- 1,000 a year are needed, one for each syringe pump.
- The pump ships without its syringe. This plug keeps dirt out of the empty syringe port, which faces down, and is unscrewed by hand when the first syringe is fitted.
- Port: M10 x 1 in a PEEK valve body, with a flat floor as datum. An undercut 10.2 mm wide takes up the first 2.5 mm, thread follows, and the mouth is at 7.5 mm, countersunk to 12 mm.
- A 1.6 mm passage opens at the centre of the floor and has to be covered.
- The pump's front plate is 15.5 mm behind the port's axis.
- Loosening takes about 120 N mm with bare fingers. There is no liquid pressure.
- Room at 5 to 40 °C; traces of water, 70% ethanol or dilute bleach.

This is a closed cup with a thread outside, moulded in LDPE. The plastic stands the three liquids, and it is soft enough for the nose to bed on the port's floor at finger torque.

- **Nose:** 8.6 mm across with a closed 1.5 mm end, so it covers the 1.6 mm passage. It is 3 mm long, which carries the plug's thread past the 2.5 mm undercut to where the port has thread.
- **Thread:** M10 x 1, 5.5 mm long. About 3.5 mm of it engages below the countersink, enough for a plug that holds no pressure.
- **Head:** its underside stops 1 mm short of the port's mouth, so the nose always seats first.
- **Hollow:** neck and head are open from the outer end, with walls of 1.3 to 2 mm. A solid 10 mm neck would cool slowly and sink. The bore widens from 6.0 to 6.4 mm toward the opening, so the core draws out.
- **Grip:** twelve ribs stand 0.5 mm proud, 14.5 mm across. Loosening takes 120 / 7.25 = 17 N there, shared by two fingers.

The part in FreeCAD (millimetres):

```python
"""Syringe plug. M10 x 1 shipping plug; its nose, at z = 0, bears on the port's floor."""

import FreeCAD as App
import Part
from FreeCAD import Vector

SYRINGE_PORT_D = 10
PLUG_NOSE = 3
CAP_D, CAP_HEAD_L, CAP_NECK_L, CAP_RIBS, CAP_WALL = 14.5, 5.5, 8.5, 12, 1.5


def turned(*points):
    """Revolves an outline of (radius, z) about z."""
    outline = [Vector(x, 0, z) for x, z in points]
    face = Part.Face(Part.makePolygon(outline + outline[:1]))
    return face.revolve(Vector(0, 0, 0), Vector(0, 0, 1), 360)


top, r, rim = CAP_NECK_L + CAP_HEAD_L, SYRINGE_PORT_D / 2, CAP_D / 2 - 0.5
plug = turned((0, 0), (r - 0.7, 0), (r - 0.7, PLUG_NOSE), (r, PLUG_NOSE), (r, CAP_NECK_L), (rim, CAP_NECK_L), (rim - 0.1, top), (rim - CAP_WALL, top),
              (rim - CAP_WALL - 0.1, CAP_NECK_L + CAP_WALL), (r - 1.8, CAP_NECK_L + CAP_WALL), (r - 2, CAP_WALL), (0, CAP_WALL))
rib = Part.makeCone(0.8, 0.7, CAP_HEAD_L, Vector(rim - 0.3, 0, CAP_NECK_L))
ribs = [rib.rotated(Vector(0, 0, 0), Vector(0, 0, 1), i * 360 / CAP_RIBS) for i in range(CAP_RIBS)]

result = plug.multiFuse(ribs).removeSplitter()
Part.show(result)
```
